- Chamber wall of a refrigerated benchtop centrifuge, at −10 to +40 °C. Heights are from the top of its floor, radii from the rotor's axis.
- Swinging buckets reach 232.6 mm radius, at height 110.
- The motor lifts out through the floor; its flange reaches 84.5 mm radius. A rubber boot then snaps into that opening, by a groove 0.9 mm wide at 88.3 mm radius, and covers the floor out to 98 mm.
- A coil of 8 mm copper tube, 239.2 mm inside radius, is soldered round the outside from height 61 to 188.
- The rim ends at 198, in a rubber gasket's slot 0.8 mm wide, centred on 238.6 mm radius.
- An M8 temperature probe stands in the floor 168 mm from the axis, on a 14 mm sealing washer.
- Spills are wiped up with water or 70% ethanol.
- A separate ring stops burst fragments.
- 3,000 a year.

The chamber has to carry cold from the coil to the air, clear the buckets and wipe clean. It is spun from 1.2 mm stainless 304, which bears water and ethanol and can be soldered to copper. A round, seamless shell suits spinning. A separate ring stops fragments, so the sheet can stay thin.

- **Wall:** 238 mm inside radius leaves 5.4 mm to a swinging bucket.
- **Corner:** the 60 mm radius leaves no crevice for spills. It ends at height 60, just under the coil's lowest turn at 61, so every turn lies on straight wall. The flat floor runs out to 178 mm radius, and the probe's washer needs 175 mm. A corner of 64 mm would leave only 174 mm flat, too little for the washer.
- **Opening:** 88 mm radius lets the motor's flange through with 3.5 mm to spare.
- **Edges:** they stay plain, because 1.2 mm sheet already squeezes into the 0.9 mm groove and the 0.8 mm slot.

The model, in OpenSCAD:

```openscad
// Bowl. The origin lies on the rotor's axis, 115 mm below the top of the bowl's floor; z points up.

$fn = 240;

BOWL_R = 238;
BOWL_T = 1.2;
BOWL_FLOOR = 115;
BOWL_CORNER = 60;
BOWL_RIM = 313;
BOWL_HOLE = 88;
PROBE = [0, -168];

CORNER_STEPS = 24;
eps = 0.1;

r = BOWL_R + BOWL_T;
z = BOWL_FLOOR - BOWL_T;

// Points of the rounded corner between floor and wall, from angle a to b.
function corner(radius, a, b) = [
    for (i = [0 : CORNER_STEPS])
        let (t = a + (b - a) * i / CORNER_STEPS)
        [BOWL_R - BOWL_CORNER + radius * cos(t),
         BOWL_FLOOR + BOWL_CORNER + radius * sin(t)]
];

// The sheet's section as (radius, z) points.
module section() {
    polygon(concat(
        [[BOWL_HOLE, z]],
        corner(BOWL_CORNER + BOWL_T, -90, 0),
        [[r, BOWL_RIM], [BOWL_R, BOWL_RIM]],
        corner(BOWL_CORNER, 0, -90),
        [[BOWL_HOLE, BOWL_FLOOR]]
    ));
}

difference() {
    rotate_extrude() section();

    translate([PROBE[0], PROBE[1], z - eps])
        cylinder(d = 8.5, h = BOWL_T + 2 * eps, $fn = 96);
}
```
